All power and signal leads enter our robot through one removable panel on its lid. It also has to bring the protective earth from the connectors to a strap.

The lid has a 130 mm window and six M4 threads on radius 77 about the same centre, with a gasket between. Seven feed-throughs are fitted from above: three power inlets M25 (flange 34 mm, nut 30 mm across flats) and four signal connectors M16 (flange 25 mm, nut 19 mm). Each thread has a flat 0.8 mm deep, and its serrated nut bites into the panel. The earth strap ends on an M6 stud.

A fitter lifts the panel with its cables on and pulls the plugs underneath, which are up to 21 mm thick. Inside pressure may reach 0.2 bar. The build is 200 a year.

Earth current runs from the connectors' shells through the panel, so the metal stays bare. Paint or anodising would insulate the nuts. The panel is 5052 sheet, which stands damp wiping, and is laser-cut with every hole in one pass.

At 3 mm, 0.2 bar bends it little: as a disc held on its screw circle it sees about 1.24 × 0.02 × 77² / 3² = 16 MPa before the holes are counted. The outside is 176 mm, which covers gasket and screws.

One signal connector sits in the centre. The three power inlets lie on radius 42 and the other signal connectors on radius 46, turned 60° between them. Flanges then stand at least 12 mm apart, and the largest nut reaches radius 59, inside the window's 65.

Each feed-through has a D-shaped hole with 0.3 mm of play. The flat stops it from turning when its nut or cable is tightened. The earth stud has a 6.6 mm hole on radius 24.

The model, in build123d:

```python
"""Connector plate."""

import math
from build123d import *

CLEARANCE = {3: 3.4, 4: 4.5, 5: 5.5, 6: 6.6, 8: 9}
PLATE_D, PLATE_T, PLATE_SCREW_R, PLATE_SCREWS = 176, 3, 77, 6
POWER_SOCKET, ENCODER_SOCKET = (42, 215), (46, 155)  # radius and angle of the first of three, 120 degrees apart
PLATE_EARTH = (24, 248)  # radius and angle of the plate's own earth stud
M23_THREAD = 25
M12_THREAD = 16
SOCKET_KEY_FLAT, SOCKET_PLAY = 0.8, 0.3  # a flat on each feed-through's thread keeps it from turning in its D-hole


def polar(radius, degrees):
    return radius * math.cos(math.radians(degrees)), radius * math.sin(math.radians(degrees))


def circle_of(radius, count, start=0):
    return [polar(radius, start + 360 * k / count) for k in range(count)]


def in_each_leg(radius, angle):
    return circle_of(radius, 3, angle)


PLATE_HOLES = circle_of(PLATE_SCREW_R, PLATE_SCREWS)
POWER_SOCKETS, ENCODER_SOCKETS = in_each_leg(*POWER_SOCKET), in_each_leg(*ENCODER_SOCKET)
SIGNAL_SOCKETS = [*ENCODER_SOCKETS, (0, 0)]
PLATE_SHEET = PLATE_D, [(CLEARANCE[4], PLATE_HOLES), (CLEARANCE[6], [polar(*PLATE_EARTH)]),
                        (M12_THREAD + SOCKET_PLAY, SIGNAL_SOCKETS, SOCKET_KEY_FLAT), (M23_THREAD + SOCKET_PLAY, POWER_SOCKETS, SOCKET_KEY_FLAT)]


def d_shape(d, flat=0):
    """A circle, with a flat of that depth toward -x."""
    with BuildSketch() as sketch:
        Circle(d / 2)
        if flat:
            split(bisect_by=Plane.YZ.offset(flat - d / 2))
    return sketch.sketch


def disc_with_holes(d, holes):
    with BuildSketch() as sketch:
        Circle(d / 2)
        for size, places, *flat in holes:
            hole = d_shape(size, *flat)
            with Locations(*places):
                add(hole, mode=Mode.SUBTRACT)
    return sketch.sketch


with BuildPart() as plate:
    extrude(disc_with_holes(*PLATE_SHEET), PLATE_T)

result = plate.part
```
